This part closes the underside of a camera head's base, and carries its circuit board and tripod boss. Positions are in mm from the pan axis, x right and y rearward.

- Seat: a recess 3 deep, x −63.2 to 83.2 and y −59.7 to 58, with corner radii of 10.4 in front and 5.5 behind. It opens through the front and rear walls (y −61.8 and 60.5) over 94 centred on x = 10, and through the side walls (x −65.3 and 85.3) over 86 centred on y = 0.
- M3 threads in the base: (−60, −34), (−60, 6), (80, −34), (80, 34), (20, −56.5).
- Board standoffs with 4.2 shanks: (−54, 51), (−16, 52), (69, 51), (69, 18), (−24, 18).
- Tripod boss at (20, 0): 42 spigot pointing down, flange inside, four M3 threads at radius 27 on the diagonals.
- Load: on a tripod, a 40 N push 140 above the plate.
- Indoors, 300 a year.

The push tips the head with 40 × 140 = 5600 N·mm. The boss screws stand 38.2 mm apart, so each of a pair takes 5600 / 38.2 / 2 = 73 N, which is light work for M3. The sheet's own bending is to be tested.

I choose 2 mm 6061-T6 sheet. The countersinks are 1.3 mm deep and leave 0.7 mm of straight hole under each screw head. In 1 mm sheet they would cut right through.

The outline follows the recess with 0.4 mm of play, and tongues run out under all four walls to close the openings between the feet. The side and front screws sit on these tongues, 4.9 mm from the edge. The spigot hole is 42.3 mm, so the boss locates without binding.

The laser cuts the outline, the spigot hole and the standoff holes. The nine screw holes are drilled and countersunk in a jig, then the plate is deburred.

The model, in build123d:

```python
"""Bottom plate."""

import math
from build123d import *

M3_CLEAR = 3.4
BASE_X = 10
BASE_L = 150.6
BASE_FRONT, BASE_REAR = -61.8, 60.5
BASE_FRONT_R = 12.5
RELIEF_L, RELIEF_W = 94, 86
WALL_POSTS = {(-60, -34): 180, (-60, 6): 180, (80, -34): 0, (80, 34): 0, (20, -56.5): 270}  # each screw, and the way to its wall
BOTTOM_SCREWS = list(WALL_POSTS)
BOTTOM_T, BOTTOM_PLAY = 2, 0.4
REBATE_WALL, REBATE_REAR, REBATE_R = 2.1, 2.5, 5.5  # milled inside the corner feet for the bottom plate
BOTTOM_SINK = 6
TRIPOD_X = 20  # centre of the tripod boss
BRACKET_PCD = 32  # four M4 threads in the tripod boss, none in this plate
TRIPOD_SPIGOT = 42
TRIPOD_BOLT_R = 27
MAIN_POST_D = 4.2
MAIN_SCREWS = [(-54, 51), (-16, 52), (69, 51), (69, 18), (-24, 18)]


def polar(radius, degrees):
    return radius * math.cos(math.radians(degrees)), radius * math.sin(math.radians(degrees))


TRIPOD_SCREWS, BRACKET_HOLES = ([polar(radius, 45 + 90 * k) for k in range(4)] for radius in (TRIPOD_BOLT_R, BRACKET_PCD / 2))
BOSS_SCREWS = [(TRIPOD_X + x, y) for x, y in TRIPOD_SCREWS]


def rebate_outline(play):
    """The milled seat inside the corner feet, less this play."""
    inset = REBATE_WALL + play
    with BuildSketch(mode=Mode.PRIVATE) as outline:
        with Locations((BASE_X, BASE_FRONT + inset)):
            Rectangle(BASE_L - 2 * inset, BASE_REAR - REBATE_REAR - play - BASE_FRONT - inset, align=(Align.CENTER, Align.MIN))
        fillet(outline.vertices().group_by(Axis.Y)[0], BASE_FRONT_R - inset)
        fillet(outline.vertices().group_by(Axis.Y)[-1], REBATE_R - play)
    return outline.sketch


def bottom_blank():
    """The bottom plate before its screw holes are drilled."""
    with BuildPart() as plate:
        with BuildSketch():
            add(rebate_outline(BOTTOM_PLAY))
            with Locations((BASE_X, (BASE_FRONT + BASE_REAR) / 2)):  # tongues under the four walls
                RectangleRounded(RELIEF_L - 2 * BOTTOM_PLAY, BASE_REAR - BASE_FRONT - 2 * BOTTOM_PLAY, 1)
            with Locations((BASE_X, 0)):
                RectangleRounded(BASE_L - 2 * BOTTOM_PLAY, RELIEF_W - 2 * BOTTOM_PLAY, 1)
        extrude(amount=BOTTOM_T)
        with Locations(*MAIN_SCREWS):
            Hole(MAIN_POST_D / 2)
        with Locations((TRIPOD_X, 0)):
            Hole(TRIPOD_SPIGOT / 2 + 0.15)
    return plate.part


with BuildPart() as plate:
    add(bottom_blank())
    with Locations(*[Location((x, y, 0), (180, 0, 0)) for x, y in BOTTOM_SCREWS + BOSS_SCREWS]):
        CounterSinkHole(M3_CLEAR / 2, BOTTOM_SINK / 2, BOTTOM_T, 90)

result = plate.part
```
